Behind a servo motor's encoder the housing is open. This part closes it against dust and water jets (IP65), and a fitter takes it off to exchange the encoder.

Measured from the housing's rear face, on the motor's axis:
- The housing is 65 mm across its flats, with recessed corners; its diagonal flats lie 32.7 mm from the axis.
- Its bore is 57 mm, opening to 58.2 mm at the face, and takes an O-ring of 1.5 mm cord.
- M3 threads at (±16.5, ±28) mm, 7 mm deep.
- The encoder, 36 mm across, ends 5 mm below the face.
- At most 6 mm may stand out behind the face, screw heads included.
- The housing may reach about 120 °C.

5,000 are needed a year.

A flat lid with a ring-shaped spigot suits die casting in A380, and 5,000 a year carry the die. The spigot carries the seal and the joint face seats the lid, so they get 0.5 mm of stock and are turned.

The spigot is 56.96 mm across and 6 mm long. Its groove leaves 1.2 mm for the 1.5 mm cord, a squeeze of one fifth. The inside starts at about 51 mm and widens toward the tip for draft; 1.5 mm of wall remains under the groove, and the encoder has room all round.

The plate is 3 mm high, 2.5 mm over the hollow, and its rim leans in by 2.5°. With button-head screws of 1.65 mm it stands out by under 5 mm.

An O-ring holds a lid fast after the screws are out. Two notches, 1.2 mm deep, are cast into opposite corners of the joint face for a screwdriver. They begin 30.2 mm from the axis, outside the bore's mouth, so the seal stays whole.

The model, in CadQuery:

```python
"""Rear cover."""

import math
import cadquery as cq

LEAD_IN = 0.5  # chamfer on the spigot's tip
SPIGOT_PLAY = 0.04
STOCK = 0.5  # left on die castings where they are machined
CAST_ROUND = 0.6  # inside corners of die castings
CLEARANCE = {2.5: 2.7, 3: 3.4, 4: 4.5}  # ISO 273 holes by screw size
SPIGOT_LONG = 6
GROOVE_DEEP = 1.2
GROOVE_WIDE = 2.15
GROOVE_LAND = 2
BODY_SIDE, SLAB_WIDE, SLAB_CHAMFER, CORNER_FLATS, BODY_ROUND = 65, 42, 1.5, 65.4, 1
COVER_AT = 197
BODY_END = 200
TIE_X = 28
TIE_Y = 16.5
COVER_BORE, COVER_SPIGOT_BORE = 57, 51
PRY_R, PRY_WIDE, PRY_DEEP, PRY_ANGLE = 30.2, 5.4, 1.2, 45  # two notches for a screwdriver lift the cover off its O-ring


def corners(x, y):
    return [(x, y), (-x, y), (-x, -y), (x, -y)]


def mirrored(half):
    """A symmetric outline from its right half, listed upward."""
    return half + [(-x, y) for x, y in reversed(half)]


COVER_SCREWS = corners(TIE_Y, TIE_X)


def turned(points):
    """A body of revolution about z from (diameter, z) points."""
    return cq.Workplane("XZ").polyline([(d / 2, z) for d, z in points]).close().revolve(360, (0, 0), (0, 1))


def spigot(bore, root, way):
    """(diameter, z) points of a spigot with its O-ring groove, from its root to its tip."""
    d, floor = bore - SPIGOT_PLAY, bore - 2 * GROOVE_DEEP
    steps = [(d, 0), (d, GROOVE_LAND), (floor, GROOVE_LAND), (floor, GROOVE_LAND + GROOVE_WIDE), (d, GROOVE_LAND + GROOVE_WIDE),
             (d, SPIGOT_LONG - LEAD_IN), (d - 2 * LEAD_IN, SPIGOT_LONG)]
    return [(across, root + way * along) for across, along in steps]


def body_section():
    """The outline that the housing and the cover share."""
    side, slab = BODY_SIDE / 2, SLAB_WIDE / 2
    root = CORNER_FLATS / math.sqrt(2) - slab
    corner = [(side, slab - SLAB_CHAMFER), (side - SLAB_CHAMFER, slab), (root, slab), (slab, root), (slab, side - SLAB_CHAMFER), (slab - SLAB_CHAMFER, side)]
    outline = mirrored([(x, -y) for x, y in reversed(corner)] + corner)
    return cq.Sketch().polygon(outline + outline[:1]).vertices().fillet(BODY_ROUND)


def pry_notches():
    """Cast into the cover's joint face, in two opposite corners of the body."""
    notch = (
        cq.Workplane("XY", origin=(PRY_R + PRY_WIDE, 0, -STOCK))
        .placeSketch(cq.Sketch().rect(2 * PRY_WIDE, PRY_WIDE).vertices().fillet(1))
        .extrude(STOCK + PRY_DEEP, taper=8)
        .faces(">Z")
        .edges()
        .fillet(CAST_ROUND)
        .rotate((0, 0, 0), (0, 0, 1), PRY_ANGLE)
    )
    return notch.union(notch.rotate((0, 0, 0), (0, 0, 1), 180))


def rear_cover_casting():
    """As it leaves the die, with stock on the spigot and the joint face."""
    tip = -SPIGOT_LONG - STOCK
    return (
        cq.Workplane("XY", origin=(0, 0, -STOCK))
        .placeSketch(body_section())
        .extrude(BODY_END - COVER_AT + STOCK, taper=2.5)
        .union(turned([(COVER_BORE + 6 * STOCK, -STOCK), (COVER_BORE + 3 * STOCK, -2.5 * STOCK), (COVER_BORE + 2 * STOCK, tip),
                       (COVER_SPIGOT_BORE + 1, tip), (COVER_SPIGOT_BORE, -STOCK)]))
        .cut(turned([(0, -STOCK), (COVER_SPIGOT_BORE, -STOCK), (COVER_SPIGOT_BORE - 2, STOCK), (0, STOCK)]))
        .cut(pry_notches())
    )


big = 2 * BODY_SIDE
cover = rear_cover_casting().cut(
    turned([(big, 0), *spigot(COVER_BORE, 0, -1), (0, -SPIGOT_LONG), (0, -2 * SPIGOT_LONG), (big, -2 * SPIGOT_LONG)])
)
cover = (
    cover.copyWorkplane(cq.Workplane("XY", origin=(0, 0, BODY_END - COVER_AT)))
    .pushPoints(COVER_SCREWS)
    .hole(CLEARANCE[3])
)

result = cover
```
